The spool steers oil between pump, tank and two cylinder ports. x runs along its axis from the body's mid-length, plus toward the lever; stroke ±5 mm.
- Honed 18 H5 bore with ring galleries: tank -21/-13 and 33/41, cylinder -8/0 and 20/28, pump 6/14.
- Neutral blocks all ports. Full stroke opens at least 78 mm², and the opening must begin gently.
- 21 MPa; tank 7 MPa, which must not push the spool.
- Seals grip 18 mm at -30.4/-26 and 50/54.4; a wiper lip at 61.3.
- Two spring cups with 9.4 mm holes: one bears on a shoulder at -41.5, the other on a 12 mm washer at -50.5, held by an M6 × 20 screw.
- A 4.97 mm cross pin at x = 78 drives it with 2.5 kN, rising 0.8 mm as it swings, inside a fork 12.5 mm wide.
- The front end is out in the weather.
- 3,000 a year.

Sharp edges and sliding seals call for a hard surface: 16MnCr5, turned, case hardened to 58 HRC, hard chromed and ground. The tail stays soft for its M6 thread.

Each spool is ground to 17.994 mm h5 and matched to its bore. Both end lands leave the oil at that diameter, so tank pressure cancels out.

The middle lands are 15 mm wide and overlap the cylinder galleries by 3.5 mm. Full stroke opens 1.5 mm, or 85 mm². Two notches per edge, 1.5 mm long, open first. Fine grooves round these lands even out the pressure. The 12 mm necks leave 141 mm² for the oil.

The nose is also 12 mm, to enter the fork. Its eye is a slot 5.1 mm wide and 7 mm high, so the pin can rise without lifting the spool. Beside the slot 34 mm² is left: 73 MPa at 2.5 kN. Both end lands have a tapered lead-in for the seals.

CAD program (build123d, mm):

```python
"""Spool. It lies along z here: z is the brief's x, from the same origin, and y points up."""

from math import sqrt
from build123d import *

BODY_L = 100
END = BODY_L / 2
BORE = 18
MID = 10
PITCH = 14
WORK = (MID - PITCH, MID + PITCH)
GALLERY_W = 8
REAR_DEPTH = 17
POCKET_DEPTH = 9
STROKE = 5
CUP_WEB = 2
PACK_FRONT, PACK_REAR = REAR_DEPTH - END, -END - POCKET_DEPTH
CUP_L = (PACK_FRONT - PACK_REAR - STROKE) / 2
CUP_SEAT = CUP_L - CUP_WEB
SHOULDER_X, TAIL_X = PACK_FRONT - CUP_SEAT, PACK_REAR + CUP_SEAT
TAIL_SCREW_D = 6
TAIL_DRILL, TAIL_THREAD, TAIL_DEPTH = 5, 22, 25
SPOOL_D = BORE - 0.006  # only the fit seals between galleries, so each spool is matched to its honed bore
NECK_D, NECK_R, NOSE_D, TAIL_D, TIP_CHAMFER, LEAD_IN = 12, 1.5, 12, 9, 0.4, (1.5, 0.6)
OVERLAP, NOTCH_D, NOTCH_L = 2, 4, 1.5  # past the overlap, two metering notches open before the whole edge
LAND_W = GALLERY_W + 2 * (OVERLAP + NOTCH_L)
END_LAND, NOSE_X = 30.5, 69  # from MID to each end land, and where the front one ends
EDGES = [x + way * LAND_W / 2 for x in WORK for way in (-1, 1)]
LANDS = [(SHOULDER_X, MID - END_LAND), EDGES[:2], EDGES[2:], (MID + END_LAND, NOSE_X)]
NOTCH_Y = BORE / 2 + sqrt(NOTCH_D**2 / 4 - NOTCH_L**2)
GROOVE_W, GROOVE_DEPTH, GROOVE_PITCH = 0.5, 0.4, 2.5  # the outer grooves of a land lie in its overlaps
GROOVES = [x + k * GROOVE_PITCH for x in WORK for k in range(-2, 3)]
EYE_W, EYE_H, EYE_END = 5.1, 7, 7
PIVOT_X = 78
STEM_END = PIVOT_X + EYE_END


def turned(*outline):
    """A solid of revolution about z, from its (radius, z) corners."""
    with BuildPart() as solid:
        with BuildSketch(Plane.XZ):
            with BuildLine():
                Polyline(*outline, close=True)
            make_face()
        revolve(axis=Axis.Z)
    return solid.part


def tapped(d, drill, thread, depth):
    """A blind tapped hole below z = 0, with the drill's point."""
    return turned((0, 0), (d / 2, 0), (d / 2, -thread), (drill / 2, -thread), (drill / 2, -depth), (0, -depth - 0.18 * drill))


r, (run, rise) = SPOOL_D / 2, LEAD_IN
necks = [p for (_, a), (b, _) in zip(LANDS, LANDS[1:]) for p in ((r, a), (NECK_D / 2, a), (NECK_D / 2, b), (r, b))]
with BuildPart() as spool:
    add(turned((0, TAIL_X), (TAIL_D / 2, TAIL_X), (TAIL_D / 2, SHOULDER_X), (r - rise, SHOULDER_X), (r, SHOULDER_X + run), *necks,
               (r, NOSE_X - run), (r - rise, NOSE_X), (NOSE_D / 2, NOSE_X), (NOSE_D / 2, STEM_END), (0, STEM_END)))
    roots = spool.edges().filter_by(GeomType.CIRCLE).filter_by(lambda e: e.radius < NECK_D / 2 + 0.01).sort_by(Axis.Z)
    fillet(roots[2:-1], NECK_R)
    tips = spool.edges().filter_by(GeomType.CIRCLE).sort_by(Axis.Z)
    chamfer([tips[0], tips[-1]], TIP_CHAMFER)
    with BuildSketch(Plane.XZ), Locations(*[(r, z) for z in GROOVES]):  # pressure-balancing grooves
        Rectangle(2 * GROOVE_DEPTH, GROOVE_W)
    revolve(axis=Axis.Z, mode=Mode.SUBTRACT)
    with BuildSketch(Plane.YZ):
        with Locations(*[(side * NOTCH_Y, z) for z in EDGES for side in (-1, 1)]):
            Circle(NOTCH_D / 2)
        with Locations((0, PIVOT_X)):  # the drive pin rides up and down in this eye
            SlotOverall(EYE_H, EYE_W)
    extrude(amount=r, both=True, mode=Mode.SUBTRACT)
    add(Pos(0, 0, TAIL_X) * Rot(180, 0, 0) * tapped(TAIL_SCREW_D, TAIL_DRILL, TAIL_THREAD, TAIL_DEPTH), mode=Mode.SUBTRACT)

result = spool.part
```
